Body of an 80 mm servo motor, joining two end shields round the stator. Datum: front end face and motor axis, y up.

- Shields: joint faces 131 mm apart, both 80 mm square. Registers 74.94 mm (front) and 73.94 mm (rear), each 5 mm long with a 1.5 mm O-ring.
- Stator core: 75.10 mm diameter, 90 mm long, rear face 116.5 mm behind the datum. It must not turn under 12 N m or shift backward.
- M4 screws at each end: at (21, 35.2) and its three quarter-turns. They enter 13 mm at the front, 11.4 mm at the rear.
- M6 mounting screws, heads 10.2 mm across, reach the front flange along the corners, at ±31.8 mm in x and y.
- About 85 W of winding heat to shed without a fan; dust and water jets (IP65).
- 20,000 a year.

The section is the same from end to end, so I extrude it in 6063-T6, saw it, then bore and tap it. The profile has no draft, and cooling grooves cost no extra operation.

The bore is 75.00 mm, so the core sits 0.10 mm tight when shrunk in. From 20 to 95 °C aluminium outgrows steel by 0.064 mm on this diameter. With 0.015 mm off for tolerance, 0.02 mm is left, which holds about 140 N m. Beyond 120 °C the fit can be gone, so the core goes in on retaining compound. At 116.5 mm it steps down to 74 mm. That 0.5 mm shoulder stops the core and leaves the rear register. A relief beside the shoulder lets the core seat squarely. Both ends open by 0.45 mm a side over 1.2 mm, to lead the O-rings in.

Corner recesses have a 5.3 mm root radius centred on the mounting screws, which clears their heads by 0.2 mm. The wall there is about 2.2 mm. The innermost side grooves leave about 1.8 mm over the core.

The M4 holes are threaded 15 mm and drilled 18 mm. They stay blind, with 1.5 mm of metal toward the bore (1.0 mm at the front lead-in), so water cannot enter through them.

CAD program (FreeCAD, mm):

```python
"""Housing."""

import math
import FreeCAD as App
import Part
from FreeCAD import Vector

FRAME = 80
LOBE = 26.5  # from the middle of a side to the wall of a corner recess
RECESS_R = 5.3  # about the mounting hole: 0.2 clear of a knurled M6 head (ISO 4762), 0.3 of its DIN 7980 washer
FLANGE_T = 8
HOUSING_L = 131
HOUSING_Z = -FLANGE_T
PITCH = {2.5: 0.45, 3: 0.5, 4: 0.7, 6: 1}
BODY_SCREW = (21, 35.2)  # M4, one on each side, set like a pinwheel
BODY_THREAD = 15
BODY_DRILL = 18
TOP_GROOVES = (17.8, 22.6)  # from the middle; the bottom is like the top
TOP_GROOVE = (2.8, 1.6)  # width, depth
SIDE_GROOVES = (7.5, 11.9, 16.3, 20.7)
SIDE_GROOVE = (2.4, 1.3)
LIP_GROOVE = (35.4, 2, 0.9)  # height over the axis, width, depth: under each plain lobe
LOBE_R = 1
GROOVE_R = 0.5
STATOR_SEAT = 75  # also the front register
REAR_REGISTER = 74
SEAT_RELIEF = (2, 0.2)  # width, depth
BORE_LEAD = (1.2, 0.45)  # length and depth of the lead-in for the O-rings
SHEET_T = 0.5
SHEETS = 180
STACK_L = SHEETS * SHEET_T
STACK_Z = -34.5  # the core's front face, from the front shield's mounting face, which lies FLANGE_T ahead of the datum
STACK_REAR_Z = STACK_Z - STACK_L


def polar(r, angle):
    return r * math.cos(math.radians(angle)), r * math.sin(math.radians(angle))


def turned(point, angle):
    """A point, with whatever follows its x and y, turned about the origin."""
    c, s = polar(1, angle)
    return (point[0] * c - point[1] * s, point[0] * s + point[1] * c, *point[2:])


def pinwheel(point):
    return [turned(point, -90 * k) for k in range(4)]


def outline(corners):
    """A face from corners (x, y) or (x, y, radius)."""
    spots, runs = [Vector(c[0], c[1], 0) for c in corners], []
    for k, here in enumerate(spots):
        radius = corners[k][2] if len(corners[k]) > 2 else 0
        if not radius:
            runs.append((here,))
            continue
        back = (spots[k - 1] - here).normalize()
        on = (spots[(k + 1) % len(spots)] - here).normalize()
        half = back.getAngle(on) / 2
        reach = radius / math.tan(half)
        middle = (back + on).normalize() * (radius / math.sin(half) - radius)
        runs.append((here + back * reach, here + middle, here + on * reach))
    edges = []
    for run, following in zip(runs, runs[1:] + runs[:1]):
        if len(run) == 3:
            edges.append(Part.Arc(*run).toShape())
        if (following[0] - run[-1]).Length > 1e-6:
            edges.append(Part.LineSegment(run[-1], following[0]).toShape())
    return Part.Face(Part.Wire(edges))


def within(contour):
    """All that lies between a turned contour and the axis."""
    corners = [(0, contour[0][1]), *contour, (0, contour[-1][1])]
    points = [Vector(r, 0, z) for r, z in corners]
    return Part.Face(Part.makePolygon(points + points[:1]))


def housing_corners():
    corners = []
    for k in range(4):
        places, (width, depth) = (SIDE_GROOVES, SIDE_GROOVE) if k % 2 else (TOP_GROOVES, TOP_GROOVE)
        high, wide, deep = LIP_GROOVE
        top = FRAME / 2
        side = [(-LOBE, high - wide / 2, 0.4), (deep - LOBE, high - wide / 2, 0.4), (deep - LOBE, high + wide / 2, 0.4), (-LOBE, high + wide / 2, 0.4), (-LOBE, top, LOBE_R)]
        for u in sorted([*places, *(-p for p in places)]):
            side += [(u - width / 2, top, GROOVE_R), (u - width / 2, top - depth, GROOVE_R), (u + width / 2, top - depth, GROOVE_R), (u + width / 2, top, GROOVE_R)]
        side += [(LOBE, top, LOBE_R), (LOBE, LOBE, RECESS_R)]
        corners += [turned(p, -90 * k) for p in side]
    return corners


HOUSING_SHOULDER = STACK_REAR_Z - HOUSING_Z
HOUSING_BORE = [(STATOR_SEAT / 2 + BORE_LEAD[1], 0), (STATOR_SEAT / 2, -BORE_LEAD[0]), (STATOR_SEAT / 2, HOUSING_SHOULDER),
                (REAR_REGISTER / 2, HOUSING_SHOULDER), (REAR_REGISTER / 2, BORE_LEAD[0] - HOUSING_L), (REAR_REGISTER / 2 + BORE_LEAD[1], -HOUSING_L)]

housing = outline(housing_corners()).extrude(Vector(0, 0, -HOUSING_L))
housing = housing.cut(within(HOUSING_BORE).revolve(Vector(0, 0, 0), Vector(0, 0, 1), 360))
housing = housing.cut(Part.makeCylinder(STATOR_SEAT / 2 + SEAT_RELIEF[1], SEAT_RELIEF[0], Vector(0, 0, HOUSING_SHOULDER)))
for end, way in ((0, -1), (-HOUSING_L, 1)):
    for x, y in pinwheel(BODY_SCREW):
        housing = housing.cut(Part.makeCylinder(4 / 2, BODY_THREAD, Vector(x, y, end), Vector(0, 0, way)))
        housing = housing.cut(Part.makeCylinder((4 - PITCH[4]) / 2, BODY_DRILL, Vector(x, y, end), Vector(0, 0, way)))

result = housing.removeSplitter()
Part.show(result)
```
